This plate seats one motor at the end of a drone's arm. Datum: motor axis on the seat's underside; X outward.

- It rests on two clamps, 37 mm wide and 8.5 mm thick, at x = ±22.5, with M3 threads at y = ±15. Between these, at y = 0, a 5.5 mm screw head stands 2.5 mm proud of each clamp.
- Motors have four M3 holes on 19, 25 or 30 mm circles, and a shaft clip up to 9 mm across. Their bodies are up to 40 mm across.
- The arm's open end is at x = 29, below. Three motor leads must drop into it and be shielded from knocks.

Thrust is 44 N upward, with steady vibration. Stay within 55 mm outward and 50 mm of width. The shop has no glass or carbon sheet in stock. Make 3,000 a year.

Phenolic sheet, 3 mm thick, is drilled and routed to shape. Taken as a beam on the screw lines, the plate sees 44 × 45 / 4 = 495 N mm at most. The slots leave 15.6 mm of solid width across the motor axis, so the stress is about 21 MPa.

Eight radial slots, 3.2 mm wide, reach from the 19 mm circle to the 30 mm one, where an eye also passes M4. A 10 mm hole clears the shaft clip. The sides swell to a 22 mm radius round the motor, which adds width where the slots cut it away.

Two 5.8 mm holes fit over the proud screw heads and locate the plate. The heads end 0.5 mm below its top, clear of the motor.

Outward, the plate runs on as a loop to 46.5 mm. Its 12 x 26 mm window lets the leads down to the arm's mouth, and the rim takes the knocks. The leads turn back over the window's inner edge, and if it were sharp, vibration could chafe them through there. So the window's edges are rounded to a 1 mm radius, above and below. The rounding ends 0.75 mm short of the outer clamp, which keeps its full seat.

The model, in CadQuery:

```python
"""Motor plate. Comes off by its four corner screws to take a motor from below, while the clamps stay tight and keyed.
The sunk heads of the key screws locate it, and leave a seat 48 across free; the tube passes 6.5 under it."""

from math import sqrt
import cadquery as cq

WHEELBASE = 617
OVERALL_WIDTH = 710
M4_CLOSE = 4.2
M3 = 3
M3_CLOSE = 3.2
M3_CLEAR = 3.4
M2 = 2
HEADS = {M3: (5.5, 3, 2.5), M2: (3.8, 2, 1.5)}
TIP_T = 3
TIP_W = 37
CLAMP_T = 8.5
CLAMP_X = 22.5
CLAMP_SCREW_Y = 15
KEY_HEAD_HOLE = HEADS[M3][0] + 0.3
TIP_HALF = CLAMP_X + CLAMP_T / 2
TIP_CORNER = 1
BULGE_R, BULGE_BLEND = 22, 10
LOOP_END = (OVERALL_WIDTH - WHEELBASE) / 2
LOOP_ARC, LOOP_CORNER = 35, 12
LOOP_WINDOW, LOOP_WINDOW_X, LOOP_WINDOW_R = (12, 26), 34.5, 3
LOOP_WINDOW_EDGE = 1  # rounded above and below, so that the motor leads don't chafe
SHAFT_HOLE = 10
MOTOR_SPACINGS = (19, 25, 30)  # motor bolt circles, M3; the largest takes M4 too
MOTOR_SLOTS = 8
MOTOR_SLOT_R = (MOTOR_SPACINGS[0] + MOTOR_SPACINGS[-1]) / 4
MOTOR_SLOT_L = (MOTOR_SPACINGS[-1] - MOTOR_SPACINGS[0]) / 2 + M3_CLOSE


def both_sides(x, y):
    return [(x, y), (-x, y)]


def four_corners(x, y):
    return [(x, y), (-x, y), (-x, -y), (x, -y)]


CLAMP_SCREWS = four_corners(CLAMP_X, CLAMP_SCREW_Y)
KEY_SCREWS = both_sides(CLAMP_X, 0)


def tip_blank():
    """A strip over both clamps that swells round the motor and runs on to the guard at the tip."""
    half = TIP_W / 2
    end = LOOP_END - LOOP_ARC + sqrt(LOOP_ARC**2 - half**2)
    strip = (
        cq.Workplane("XY")
        .moveTo(end, half)
        .lineTo(-TIP_HALF, half)
        .lineTo(-TIP_HALF, -half)
        .lineTo(end, -half)
        .threePointArc((LOOP_END, 0), (end, half))
        .close()
        .extrude(TIP_T)
    )
    strip = strip.edges("|Z").edges(">X").fillet(LOOP_CORNER)
    strip = strip.edges("|Z").edges("<X").fillet(TIP_CORNER)
    bulge = cq.Workplane("XY").circle(BULGE_R).extrude(TIP_T)
    around_bulge = cq.selectors.BoxSelector((-BULGE_R, -BULGE_R, -1), (BULGE_R, BULGE_R, TIP_T + 1))
    return strip.union(bulge).edges("|Z").edges(around_bulge).fillet(BULGE_BLEND)


window = (
    cq.Workplane("XY", origin=(LOOP_WINDOW_X, 0, 0))
    .rect(*LOOP_WINDOW)
    .extrude(TIP_T)
    .edges("|Z")
    .fillet(LOOP_WINDOW_R)
)
window_x, window_y = (size / 2 + LOOP_WINDOW_EDGE for size in LOOP_WINDOW)
around_window = cq.selectors.BoxSelector(
    (LOOP_WINDOW_X - window_x, -window_y, -1),
    (LOOP_WINDOW_X + window_x, window_y, TIP_T + 1),
)
plate = tip_blank().cut(window).faces("|Z").edges(around_window).fillet(LOOP_WINDOW_EDGE)

# Motor slots run from the smallest bolt circle to an eye on the largest.
plate = (
    plate.faces(">Z")
    .workplane(origin=(0, 0, 0))
    .polarArray(MOTOR_SLOT_R, 0, 360, MOTOR_SLOTS)
    .slot2D(MOTOR_SLOT_L, M3_CLOSE)
    .cutThruAll()
    .polarArray(MOTOR_SPACINGS[-1] / 2, 0, 360, MOTOR_SLOTS)
    .circle(M4_CLOSE / 2)
    .cutThruAll()
)

plate = (
    plate.faces(">Z")
    .workplane(origin=(0, 0, 0))
    .hole(SHAFT_HOLE)
    .pushPoints(CLAMP_SCREWS)
    .hole(M3_CLEAR)
    .pushPoints(KEY_SCREWS)
    .hole(KEY_HEAD_HOLE)
)

result = plate
```
